Background: a coil spring that closes a valve is held captive by a brass rod. At the cap end, which does not move, one part must seat the spring, locate it on the cap and anchor the rod. We need 36,000 a year.

Measured in mm from the cap's seat:
- Cap pin: Ø12 at its foot, with an R0.8 fillet round it, 2° taper to height 2, then a cone to Ø7 at 6.5. The cap is lowered blind over six of these at once.
- Spring: Ø38 outside, Ø29 inside, up to 842 N; the next spring is 39 away, centre to centre.
- Rod: a Ø6 body, then a neck Ø5.4 × 2.2 that passes through this part. On the neck's end stands a steel washer, Ø9 × 0.8, and the rod's rolled end rises 0.6 above that, toward the cap pin, which it must not touch.
- At full opening a moving part comes to 12.5 from the seat.
- Loose, the spring pulls 410 N through the washer.
- -20 to +80 °C, greased air.

The height is boxed in. Above the 6.5 mm pin come 0.6 mm of clearance, 0.6 of rolled end, 0.8 of washer and a floor as thick as the neck is long, 2.2 mm. That makes a stem 10.7 mm tall, 1.8 mm short of the moving part at full opening.

The floor's hole is 5.5 mm, a close fit on the neck. The washer spreads the loose spring's 410 N over π/4 × (9² - 5.5²) = 40 mm², about 10 MPa, which PA6 carries for years on the shelf.

The bore is 12.2 mm at its mouth, with a 0.8 mm chamfer that finds the pin's cone when the cap comes down blind, and clears the fillet at the pin's foot.

The flange is 37 mm across, so neighbours stay 2 mm apart. It is 1.8 mm thick under the coil and grows to 3.1 mm at the stem, with an R2 blend, because a loose pack bends it there. A 28.5 mm collar, 5 mm tall, centres the spring.

Injection moulding gives all this in one shot, with draft on the bore and stem.

The model, in build123d:

```python
"""Short retainer."""

import math
from build123d import *

CORE_DRAFT = 2
CAP_PIN = (2, 6.5)
RETAINER_D, RETAINER_T, RETAINER_FLOOR, RETAINER_WALL = 37, 1.8, 2.2, 1.8
RETAINER_BORE, RETAINER_LEAD, RETAINER_DRAFT = 12.2, 0.8, 0.6
GUIDE_D, GUIDE_H = 28.5, 5
DISH_T, DISH_R = (3.1, 2.6), 2  # the flange carries a loose pack's preload: its thickness at the stem and at the guide, and its blend
SHORT_L = 10.7
ROD_HEAD = (9.5, 1.5)
ROD_NECK_D = 5.4
ROD_PLAY = 0.4


def tan(degrees):
    return math.tan(math.radians(degrees))


def turned(profile, about=Axis.Z):
    """A solid of revolution from (radius, height) corners."""
    with BuildPart() as solid:
        with BuildSketch(Plane.XZ if about == Axis.Z else Plane.XY):
            with BuildLine():
                Polyline([p if about == Axis.Z else p[::-1] for p in profile], close=True)
            make_face()
        revolve(axis=about)
    return solid.part


def retainer_bore(length, seat):
    """The bore's corners from the flange up: its seat has the draft of the pin."""
    floor, mouth = length - RETAINER_FLOOR, RETAINER_BORE / 2
    waist = mouth - seat * tan(CORE_DRAFT)
    return [(mouth - RETAINER_LEAD * tan(CORE_DRAFT), RETAINER_LEAD), (waist, seat), (waist - (floor - seat) * tan(RETAINER_DRAFT), floor)]


def retainer_hollow(length, hole, seat):
    """The inside of a retainer, as (radius, height) corners from the flange up."""
    return [(RETAINER_BORE / 2 + RETAINER_LEAD, 0), *retainer_bore(length, seat), (hole / 2, length - RETAINER_FLOOR), (hole / 2, length)]


def retainer(length, hole, seat):
    """A flange with a guide for the spring and a hollow stem for the rod's end."""
    stem, guide, lean = RETAINER_BORE / 2 + RETAINER_WALL, GUIDE_D / 2, GUIDE_H * tan(CORE_DRAFT)
    guide_in, guide_top = guide - 0.9 * RETAINER_WALL, RETAINER_T + GUIDE_H
    corner = retainer_bore(length, seat)[-1]  # under the floor; the rounding is sized for the 9.5 head at the rod's far end, and leaves the 9 washer here a flat of 9.9
    with BuildPart() as part:
        add(turned([*retainer_hollow(length, hole, seat), (stem - (length - RETAINER_T) * tan(RETAINER_DRAFT), length), (stem, DISH_T[0]),
                    (guide_in, DISH_T[1]), (guide_in + lean, guide_top), (guide - lean, guide_top), (guide, RETAINER_T), (RETAINER_D / 2, RETAINER_T), (RETAINER_D / 2, 0)]))
        for (r, z), radius in (((stem, DISH_T[0]), DISH_R), ((guide_in, DISH_T[1]), RETAINER_WALL / 2), (corner, round(corner[0] - (ROD_HEAD[0] + ROD_PLAY) / 2, 1))):
            fillet(part.edges().filter_by(GeomType.CIRCLE).filter_by(lambda e: abs(e.radius - r) + abs(e.arc_center.Z - z) < 0.01), radius)
    return part.part


SHORT_RETAINER = (SHORT_L, ROD_NECK_D + 0.1, CAP_PIN[0])

result = retainer(*SHORT_RETAINER)
```
